At its undriven end, a robot vacuum's brush turns on a fixed 3 × 12 mm steel pin, and this part holds that pin in the end wall of the brush housing. The wall is 2.3 mm thick at its lower edge and 2.52 mm thick 9 mm above the brush's axis, with a notch 12 mm wide that is open below and ends 6 mm above the brush's axis; a tab on the removable guard closes it 6 mm below the axis, and the brush's end face, with a 6 mm long bush in it, stands 6 mm inside the wall's outer face. The owner lifts the part out with the brush to remove hair, the pin may carry 18 N when the robot rides over a sill, and 60,000 are needed a year.

Nylon 6 is tough enough to hold a pressed pin without cracking, and it moulds in a plain two-part tool. An 11.8 × 12 mm block fills the notch, so the notch's roof and the guard's tab locate it with no screw. Behind the wall an 18 × 18 mm flange, 1.6 mm thick, stops it from moving outward. Its top edge has only 0.08 mm of play, but the wall thins downward and the part can yield 0.4 mm toward the brush, so it drops out freely.

A 7 mm boss runs on to within 0.4 mm of the brush. It lengthens the pin's hole to 4.4 mm, of which 4.1 mm behind the lead-in is the seat, and limits the brush's end play. The hole is 2.92 mm for the press fit and blind, so the pin can't work its way out through the wall. With 18 N at the middle of the bush, the pressure at the seat's edge is about 14 MPa. The pin stands out 7.6 mm, enough for the whole bush.

CAD program (build123d, mm):

```python
"""Idle cap. The origin is on the brush's axis, in the wall's outer face; z points inward along the pin, y up."""

from math import radians, tan
from build123d import *

TIGHT = 0.04
LEAD_IN = 0.3
ROLLER_Y = (-80.5, 84.5)
FRAME_Y = (-83, 90.5)
IDLE_PIN = (3, 12)
ADD = Mode.ADD
CUT = Mode.SUBTRACT
ASIDE = Mode.PRIVATE


def outline(points, r=0, corners=None):
    """A polygon with all corners rounded, or those of the numbers given."""
    with BuildSketch() as s:
        twice_area = sum(a[0] * b[1] - a[1] * b[0] for a, b in zip(points, [*points[1:], points[0]]))
        Polygon(*(points if twice_area > 0 else points[::-1]), align=None)
        if r:
            fillet([s.vertices().sort_by_distance(points[k])[0] for k in corners] if corners else s.vertices(), r)
    return s.sketch


def rect(x0, x1, y0, y1, r=0):
    return outline([(x0, y0), (x1, y0), (x1, y1), (x0, y1)], r)


def centred(w, h, at=(0, 0), r=0):
    return rect(at[0] - w / 2, at[0] + w / 2, at[1] - h / 2, at[1] + h / 2, r)


def discs(d, *places):
    with BuildSketch() as s:
        with Locations(*(places or [(0, 0)])):
            Circle(d / 2)
    return s.sketch


def feature(solids, mode):
    if mode != ASIDE:
        add(solids, mode=mode)
    return solids[0] if len(solids) == 1 else Part(solids)


def pad(profile, start, end, draft=0, mode=ADD, on=Plane.XY):
    """Extrudes a profile along its plane's normal; the walls lean in by draft from start to end (out, if negative)."""
    base, way, solids = on.offset(start), on.z_dir * (1 if end > start else -1), []
    for face in profile.faces():
        solid = Solid.extrude(base * face, way * abs(end - start))
        if draft:
            solid = solid.draft([f for f in solid.faces() if abs(f.normal_at().dot(way)) < 0.5], Plane(base.origin, z_dir=way), draft)
        solids.append(solid)
    return feature(solids, mode)


def turned(section, *places, mode=ADD, on=Plane.XY):
    """Revolves a section of (radius, height) about the plane's normal, at each place."""
    solid = Solid.revolve(Plane.XZ * (outline(section) if isinstance(section, list) else section).faces()[0], 360, Axis.Z)
    return feature([on.location * Pos(*at) * solid for at in places or [(0, 0)]], mode)


def bore(d, mouth, end, *places, draft=0, on=Plane.XY):
    """Holes, d across at the mouth, with a lead-in."""
    lead, less = LEAD_IN if end > mouth else -LEAD_IN, abs(end - mouth) * tan(radians(draft))
    turned([(0, mouth), (d / 2 + LEAD_IN, mouth), (d / 2, mouth + lead), (d / 2 - less, end), (0, end)], *places, mode=CUT, on=on)


with BuildPart() as cap:
    pad(centred(11.8, 12, r=1), 0, 2.6)
    pad(centred(18, 18, r=3), 2.6, 4.2)
    pad(discs(7), 4.2, FRAME_Y[1] - ROLLER_Y[1] - 0.4)
    bore(IDLE_PIN[0] - 2 * TIGHT, FRAME_Y[1] - ROLLER_Y[1] - 0.4, 1.2)

result = cap.part
```
